- Two rollers in a swinging fork push a circuit breaker's plastic toggle to and fro, and guide it in when the unit is lowered over it.
- Each turns on a 7 mm steel rivet between plates 15 mm apart. A collar on the rivet, 10 mm across and 3 mm thick, lies against the upper plate.
- Rivets stand 34 mm apart. The toggle between them is 10 mm thick, leans up to 17° and needs 14 mm of space.
- 150 N per push, 15,000 cycles; about 2,300 N in a jam, when dents are acceptable but breakage is not.
- No steel edge may touch the toggle.
- Hand assembled: a roller put on upside down must show itself.
- UL 94 V-0, dry cabinet, 60,000 a year.

A leaning toggle would meet a plain cylinder on its edge, so the face is part of a 19 mm ball. That leaves 15 mm between the pair and a rounded lead-in from below. I mould the roller in V-0 polyamide 6, so it rolls quietly on the toggle and is the part that gives. Peak contact pressure at 150 N is an estimated 90 MPa in moist material; wear and jamming are to be tested.

A solid ball would sink in moulding, so it is cored to a rim, a 2 mm web and a hub with a 7.3 mm bore. The rim is 10.5 mm high and stays about 2 mm off the plates, which leaves room for the gate mark on its end.

The hub runs 7.25 mm one way and 4.25 mm the other, where the rivet's collar sits inside the rim. Turned over, the rim hits the lower plate by 0.5 mm and the fork can't close.

CAD program (CadQuery, mm):

```python
"""Toggle roller. Ball-faced rim, which also leads the toggle in, on a web and a hub: z = 0 at its middle."""

from math import radians, sqrt, tan
import cadquery as cq

DRAFT = 0.6
EDGE_R = 0.5
CAST_DRAFT = 1
PLAY = 0.3
END_PLAY = 0.5
RIVET_BODY = 7
FORK_GAP = 15
RIVET_COLLAR_T = 3
ROLLER_D = 19
ROLLER_H = 10.5
ROLLER_HUB = 10.5
ROLLER_RIM = 13.5
ROLLER_WEB = 2
HUB_END = (FORK_GAP - END_PLAY) / 2


def lean(height, draft=DRAFT):
    return height * tan(radians(draft))


bore, hub, rim, web, end = (RIVET_BODY + PLAY) / 2, ROLLER_HUB / 2, ROLLER_RIM / 2, ROLLER_WEB / 2, HUB_END
ball, face = ROLLER_D / 2, ROLLER_H / 2
bore_end = bore + lean(end)
hub_end = hub - lean(end - web, CAST_DRAFT)
rim_in = rim + lean(face - web, CAST_DRAFT)
rim_out = sqrt(ball**2 - face**2)

roller = (
    cq.Workplane("XZ")
    .moveTo(bore, 0)
    .lineTo(bore_end, end)
    .lineTo(hub_end, end)
    .lineTo(hub, web)
    .lineTo(rim, web)
    .lineTo(rim_in, face)
    .lineTo(rim_out, face)
    .threePointArc((ball, 0), (rim_out, -face))
    .lineTo(rim_in, -face)
    .lineTo(rim, -web)
    .lineTo(hub, -web)
    .lineTo(hub_end, -end)
    .lineTo(bore_end, -end)
    .close()
    .revolve(360, (0, 0, 0), (0, 1, 0))
    .edges("%CIRCLE")
    .filter(lambda e: abs(abs(e.Center().z) - web) < 0.01)
    .fillet(EDGE_R)
)

# The hub ends inside the rim, on the rivet's collar; with the roller turned over, the fork won't close
collar = cq.Workplane("XY").workplane(offset=end - RIVET_COLLAR_T).circle(hub).extrude(RIVET_COLLAR_T)

result = roller.cut(collar)
```
